- Carries a shower valve's handle and passes its torque on. Datum: the front end of its bearing; forward is plus.
- Bearing: 10 mm bore, back to −29 mm. In front, a 12.2 mm bore reaches +5.7 mm and takes an O-ring of 9.5 × 1.5 mm.
- Thrust washer, 12 × 10.2 × 1 mm, at 0 to +1 mm. Backing washer, 1 mm thick, behind the bearing, held by a 10 × 1 mm DIN 471 circlip. End play 0.2 mm.
- An 8 mm rod with 20 serrations (65° vees) comes from behind to −33 mm, and may slide 1 mm further in. Its coupling, fixed to it, comes as near as −45 mm.
- Handle: its floor rests on the spindle at +27 mm, held by an M4 × 8 screw through 1.5 mm. A ribbed insert fills +20 to +26 mm: nine round ribs of 0.9 mm radius on a 9.6 mm circle, in a 9.3 mm bore. Its socket, 13.3 mm wide, should be hidden.
- Loads: 6 N m, and 250 N any way at +30 mm.
- 12,000 a year; the neck is seen beside chrome.

Bending comes first: 250 N × 30 mm at the bearing's front is 78 MPa in a 9.95 mm journal, which C360 brass bears. The spindle is turned from bar and chromed.

The neck is 11.6 mm, so its shoulder bears on the thrust washer and still clears the 12.2 mm bore by 0.3 mm. Its groove, with a 9.7 mm floor, squeezes the O-ring 17%. The circlip's groove is placed to leave the 0.2 mm of play.

The rear socket is broached 12 mm deep in a hole drilled 14 mm deep, which leaves room for chips. Its 0.9 mm wall sees 55 MPa at 6 N m. The spindle ends 1 mm short of the coupling at its nearest.

In front, nine round-bottomed flutes on a 9 mm end match the ribs. At their 7.5 mm root, round the M4 thread, 6 N m gives 79 MPa. A flare to 13.6 mm hides the handle's socket and stops 0.3 mm short of it, so the handle seats on the spindle's end.

The part in CadQuery (millimetres):

```python
"""Spindle. Its origin is the shoulder under the neck, 1 mm ahead of the bearing's front end; z points forward."""

import math
import cadquery as cq

EDGE = 0.3
STEM_TEETH = 20
STEM_VEE = 65
STEM_VEE_D = 7
SOCKET_BORE, SOCKET_ROOT_D, SOCKET_MOUTH_D, SOCKET_L, SOCKET_DRILLED, FLANK_PLAY = 7.3, 8.1, 8.3, 12, 14, 0.05
RECESS_Z = 19
SPIGOT_L, BEARING_D = 10, 10  # the bearing is filled with silicone grease
THRUST_T = 1
SHIM_T = 1
CLIP_T, CLIP_GROOVE_D, CLIP_GROOVE_W = 1, 9.6, 1.1  # DIN 471
NECK_D = 11.6
FLARE_D, FLARE_Z, FLARE_LAND, FLARE_TOP = 13.6, 15, 0.6, 18.7
GLAND_D = 9.7
GLAND_Z = 1.5
GLAND_W = 2
SPINDLE_BACK, SPINDLE_TOP, JOURNAL_D, JOURNAL_LEAD, END_PLAY = -45, 26, BEARING_D - 0.05, 1, 0.2
CLIP_Z = -SPIGOT_L - RECESS_Z - THRUST_T - SHIM_T - END_PLAY - CLIP_T
SPLINE_D, SPLINE_ROOT_D, SPLINE_L, FLUTES, FLUTE_D = 9, 7.5, 7, 9, 2
SCREW_D = 4
TAP_DRILL, TAP_DEPTH, TAP_DRILLED = 3.3, 8, 10.5


def bore(part, d, low, high):
    """Bores the part on its axis, between two heights."""
    return part.cut(cq.Workplane(origin=(0, 0, low)).circle(d / 2).extrude(high - low))


def groove(part, d, low, width):
    """Cuts a groove with that floor diameter round the part."""
    return part.cut(cq.Workplane(origin=(0, 0, low)).circle(d).circle(d / 2).extrude(width))


def polar(r, degrees):
    return r * math.cos(math.radians(degrees)), r * math.sin(math.radians(degrees))


def serration(inner_d, outer_d, play=0):
    """Corners of the stem's serration between two diameters, with teeth thicker by play."""
    step, slope = 360 / STEM_TEETH, math.tan(math.radians(STEM_VEE / 2))
    flank = [(d / 2, step / 2 - math.degrees(((d - STEM_VEE_D) * slope - play) / d)) for d in (outer_d, inner_d)]
    tooth = [(r, -angle) for r, angle in reversed(flank)] + flank
    return [polar(r, k * step + angle) for k in range(STEM_TEETH) for r, angle in tooth]


def drilled(d, z, depth):
    """A drilled hole with its point, from the height z."""
    return (
        cq.Workplane("XZ")
        .polyline([(0, z), (d / 2, z), (d / 2, z + depth), (0, z + depth + math.copysign(0.3 * d, depth))])
        .close()
        .revolve()
    )


def stem_socket():
    """The room of a socket for the stem's serration, with a 60 degree lead-in."""
    teeth = cq.Workplane().polyline(serration(SOCKET_BORE, SOCKET_ROOT_D, FLANK_PLAY)).close().extrude(SOCKET_L)
    lead_in = (
        cq.Workplane("XZ")
        .polyline([(0, 0), (SOCKET_MOUTH_D / 2, 0), (0, SOCKET_MOUTH_D / 2 * math.sqrt(3))])
        .close()
        .revolve()
    )
    return drilled(SOCKET_BORE, 0, SOCKET_DRILLED).union(teeth).union(lead_in)


def flutes():
    """The gaps between the teeth of the spindle's spline."""
    return (
        cq.Workplane(origin=(0, 0, SPINDLE_TOP))
        .polarArray((SPLINE_ROOT_D + FLUTE_D) / 2, 0, 360, FLUTES)
        .circle(FLUTE_D / 2)
        .extrude(-SPLINE_L)
    )


def spindle_blank():
    """The spindle's turned outside."""
    flare_end = (FLARE_D / 2, FLARE_TOP - FLARE_LAND)
    return (
        cq.Workplane("XZ")
        .moveTo(0, SPINDLE_BACK)
        .lineTo(JOURNAL_D / 2 - EDGE, SPINDLE_BACK)
        .lineTo(JOURNAL_D / 2, SPINDLE_BACK + JOURNAL_LEAD)
        .lineTo(JOURNAL_D / 2, 0)
        .lineTo(NECK_D / 2, 0)
        .lineTo(NECK_D / 2, FLARE_Z)
        .tangentArcPoint(flare_end, relative=False)
        .lineTo(FLARE_D / 2, FLARE_TOP)
        .lineTo(SPLINE_D / 2, FLARE_TOP)
        .lineTo(SPLINE_D / 2, SPINDLE_TOP - EDGE)
        .lineTo(SPLINE_D / 2 - EDGE, SPINDLE_TOP)
        .lineTo(0, SPINDLE_TOP)
        .close()
        .revolve()
    )


spindle = spindle_blank()
spindle = groove(spindle, CLIP_GROOVE_D, CLIP_Z, CLIP_GROOVE_W)
spindle = groove(spindle, GLAND_D, GLAND_Z, GLAND_W)
spindle = spindle.cut(flutes())
spindle = spindle.cut(drilled(TAP_DRILL, SPINDLE_TOP, -TAP_DRILLED))
spindle = bore(spindle, SCREW_D, SPINDLE_TOP - TAP_DEPTH, SPINDLE_TOP)
spindle = spindle.cut(stem_socket().translate((0, 0, SPINDLE_BACK)))

result = spindle
```
